Carries a hand drill's crank knob out from its wheel. Datum: the wheel's axis and flat upper face.

- Wheel: face out to radius 39; hub 19 mm across, parallel for about 10 mm above the face; a 4.1 mm rivet hole at radius 28, for a round head rivet put in from below.
- The rivet alone mustn't be left to stop the arm from swinging.
- Knob pin: 6 mm foot at radius 85, with an 11 mm flange on top and a riveted head, 9 mm across and 1.8 mm high, underneath.
- A handle lies below: its axis is 19 mm under the wheel's face, and its radius near the knob is 14.4 mm. Keep 15 mm between it and the riveted head.
- Load: 100 N across the pin in any direction, 32 mm above the arm.
- 400 a year; handled, dry.

Clearing the handle needs the arm's underside at least 12 mm above the wheel's face at the knob. I raise it 17 mm, with two 32° bends, which leaves about 20 mm for a finger.

Strip does this with little work: 3.42 mm S355, laser cut and bent to a 6.5 mm inside radius, with both holes clear of the bends. The worst load is 100 N along the arm, 51 mm above its flat part. Across the rivet hole that gives 5,100 / 19 mm³ = 270 MPa, below the 355 MPa yield. A 2 mm strip would see well over 500 MPa and bend.

The root is a milled fork that bears on the hub. Jammed, one horn takes 5,700 / 20.4 = 280 N. The fork's centre is offset 0.04 mm, so the rivet draws it tight.

The rivet's hole is countersunk to 6.5 mm on top, so its tail can be dressed flush. The arm tapers from 15.5 to 11.5 mm, just wider than the pin's flange.

CAD program (OpenSCAD, mm):

```openscad
// Crank arm.

$fn = 96;

HUB_D = 19;
CRANK_RADIUS = 85;
ARM_ROOT_WIDTH = 15.5;
ARM_END_WIDTH = 11.5;
ARM_THICK = 3.42;  // 10 gauge sheet
ARM_KNEE = 40;
ARM_RISE = 17;
ARM_ANGLE = 32;
BEND_RADIUS = 6.5;
RIVET_AT = 28;
RIVET_D = 4.1;  // a 4 mm rivet, as it is when its tail is set and dressed flush
RIVET_SINK_D = 6.5;
FORK_END = 6.5;  // the fork's horns end square
FORK_DRAW = 0.04;  // the rivet draws it so tight against the hub
FOOT_D = 6;

eps = 0.01;

run = ARM_RISE / tan(ARM_ANGLE);
inside = BEND_RADIUS;
outside = BEND_RADIUS + ARM_THICK;
end = CRANK_RADIUS + ARM_END_WIDTH;
top = ARM_RISE + ARM_THICK;

// centres of the two bends, each shared by both faces of the sheet
bends = [
    [ARM_KNEE - outside * tan(ARM_ANGLE / 2), outside],
    [ARM_KNEE + run + inside * tan(ARM_ANGLE / 2), ARM_RISE - inside],
];

function arc(centre, r, from, to, steps = 16) = [
    for (i = [0 : steps])
        let (a = from + (to - from) * i / steps)
        centre + r * [cos(a), sin(a)]
];

// The arm seen from above: a taper with a round end, its root forked round the hub.
module arm_plan(length) {
    difference() {
        union() {
            polygon([
                [FORK_END, -ARM_ROOT_WIDTH / 2],
                [length, -ARM_END_WIDTH / 2],
                [length, ARM_END_WIDTH / 2],
                [FORK_END, ARM_ROOT_WIDTH / 2],
            ]);
            translate([length, 0]) circle(d = ARM_END_WIDTH);
        }
        translate([-FORK_DRAW, 0]) circle(d = HUB_D);
    }
}

// The arm seen from the side: sheet of even thickness, bent up and level again.
module arm_profile() {
    polygon(concat(
        [[0, 0]],
        arc(bends[0], outside, -90, ARM_ANGLE - 90),
        arc(bends[1], inside, 90 + ARM_ANGLE, 90),
        [[end, ARM_RISE], [end, top]],
        arc(bends[1], outside, 90, 90 + ARM_ANGLE),
        arc(bends[0], inside, ARM_ANGLE - 90, -90),
        [[0, ARM_THICK]]
    ));
}

module arm() {
    difference() {
        intersection() {
            rotate([90, 0, 0])
                linear_extrude(height = 2 * ARM_ROOT_WIDTH, center = true)
                    arm_profile();
            translate([0, 0, -eps])
                linear_extrude(height = top + 2 * eps)
                    arm_plan(CRANK_RADIUS);
        }

        // countersunk rivet hole
        translate([RIVET_AT, 0, -eps])
            cylinder(d = RIVET_D, h = ARM_THICK + 2 * eps);
        translate([RIVET_AT, 0, ARM_THICK - RIVET_SINK_D / 2])
            cylinder(r1 = 0, r2 = RIVET_SINK_D / 2 + eps, h = RIVET_SINK_D / 2 + eps);

        // foot hole
        translate([CRANK_RADIUS, 0, ARM_RISE - eps])
            cylinder(d = FOOT_D, h = ARM_THICK + 2 * eps);
    }
}

arm();
```
